Design the body of a 414 bar drain valve for a solvent pump: 300 a year, wetted by water, organic solvents and dilute acids. Distances run back from its front face, which lies against a panel.

- Panel: two M3 screws, 14 mm either side of the axis.
- Bonnet: M14 × 1, its 12.6 mm nose ending at 16.
- Backup ring: 12.8 × 1.9 mm behind the nose, with 0.1 mm play.
- Seal behind that: 6.35 × 9.53 × 3.5 mm.
- Needle: 6.35 mm shank and hardened 60 degree cone, 3.8 mm across at 27.5 when shut, tip at 29.1. It closes with about 1,250 N and lifts 1.5 mm.
- Tubes: 1/16 in, standard 10-32 coned fittings 12 mm deep, ends 6 mm from the axis. Main line left and right at 35, always connected; drain on the left at 24.5.

The floor is 26.5 mm below the axis, the deck 28 mm above.

Everything on the axis is cut from the front in one line, so thread, seal bore and seat stay concentric. The M14 thread leads to a shoulder at 18 mm for the backup ring, then a 9.53 mm seal bore 4 mm deep, which gives the seal 0.5 mm of end room. A 7.8 mm chamber round the needle opens to the drain.

The seat is a 60 degree land from 2.5 to 3.8 mm. Its projected area is 6.4 mm², so 1,250 N presses it at about 195 MPa and beds it to the harder needle. Pressure under it lifts with at most 470 N.

Below the seat, a 2.5 mm bore joins both main ports, so the line stays open when the valve is shut. Tube ends 6 mm from the axis plus 12 mm ports make the body 36 mm wide. It is 22 mm high, which leaves 4 mm outside the bonnet thread.

The material is 316 bright bar, sawn, milled and drilled.

The part in CadQuery (millimetres):

```python
"""Valve body."""

import cadquery as cq
from math import radians, tan

SEAL_L = 3.5
SEAL_ROOM_L = SEAL_L + 0.5
SEAL_LEAD = 0.25
SEAL_LEAD_L = SEAL_LEAD / tan(radians(30))
CONE_THREAD = 4.83
CONE_TAPPED = 6
CONE_DRILL = 4.05
CONE_FROM = 7.2
CONE_POCKET = 1.65
CONE_DEPTH = 12
CONE_ANGLE = 40  # of the standard port and its ferrule
FINE_BORE = 1.3
BODY_W, BODY_H, BODY_L, BODY_TAPPED, BODY_BORE, DRAIN_Z, SEAT_Z, THROUGH_Z = 36, 22, 41, 16, 18, -24.5, -27.5, -35
VALVE_SCREWS = [(-14, 0), (14, 0)]
BONNET_D = 14
NEEDLE_ROOM_D = 7.8
PACKING_D, NEEDLE_SEAT_D, NEEDLE_SEAT_L, LAND_D = 9.53, 2.5, 8.5, 3.8  # 1/4 x 3/8 in seal; the seat is a 60 degree land, and its bore joins both through ports
LAND_Z = SEAT_Z + (NEEDLE_SEAT_D - LAND_D) / 2 / tan(radians(30))
PORT_IN = BODY_W / 2 - CONE_DEPTH


def turned(points):
    """A solid turned about z from (diameter, z) points, closed along the axis."""
    profile = [(0, points[0][1])] + [(d / 2, z) for d, z in points] + [(0, points[-1][1])]
    return cq.Workplane("XZ").polyline(profile).close().revolve(360, (0, 0, 0), (0, 1, 0))


def tapped(d, depth, points):
    """Blind tapped holes, down from each point."""
    return (
        cq.Workplane("XY")
        .pushPoints(points)
        .circle(d / 2)
        .extrude(-depth)
        .pushPoints(points)
        .circle((0.8 * d + 0.1) / 2)
        .extrude(-depth - 0.6 * d)
    )


def cone_z(d):
    """Where the cone of a 10-32 port has that diameter."""
    return -CONE_FROM - (CONE_DRILL - d) / 2 / tan(radians(CONE_ANGLE / 2))


def coned_port(passage):
    """10-32 port for 1/16 in tube, down from the origin, with a passage below it."""
    return turned([
        (CONE_THREAD, 0),
        (CONE_THREAD, -CONE_TAPPED),
        (CONE_DRILL, -CONE_TAPPED),
        (CONE_DRILL, -CONE_FROM),
        (CONE_POCKET, cone_z(CONE_POCKET)),
        (CONE_POCKET, -CONE_DEPTH),
        (FINE_BORE, -CONE_DEPTH),
        (FINE_BORE, -CONE_DEPTH - passage),
    ])


# bonnet thread, packing gland with its lead-in, needle room and seat
bore = turned([
    (BONNET_D, 0),
    (BONNET_D, -BODY_TAPPED),
    (BONNET_D - 1, -BODY_TAPPED),
    (BONNET_D - 1, -BODY_BORE),
    (PACKING_D + 2 * SEAL_LEAD, -BODY_BORE),
    (PACKING_D, -BODY_BORE - SEAL_LEAD_L),
    (PACKING_D, -BODY_BORE - SEAL_ROOM_L),
    (NEEDLE_ROOM_D, -BODY_BORE - SEAL_ROOM_L),
    (NEEDLE_ROOM_D, SEAT_Z),
    (LAND_D, SEAT_Z),
    (NEEDLE_SEAT_D, LAND_Z),
    (NEEDLE_SEAT_D, SEAT_Z - NEEDLE_SEAT_L),
])

body = cq.Workplane("XY").box(BODY_W, BODY_H, BODY_L, centered=(True, True, False)).translate((0, 0, -BODY_L))
body = body.cut(bore)

port = coned_port(PORT_IN).val()
for x, z, angle in [(-BODY_W / 2, DRAIN_Z, -90), (-BODY_W / 2, THROUGH_Z, -90), (BODY_W / 2, THROUGH_Z, 90)]:
    place = cq.Location(cq.Vector(x, 0, z), cq.Vector(0, 1, 0), angle)
    body = body.cut(cq.Workplane(obj=port.moved(place)))

result = body.cut(tapped(3, 8, VALVE_SCREWS))
```
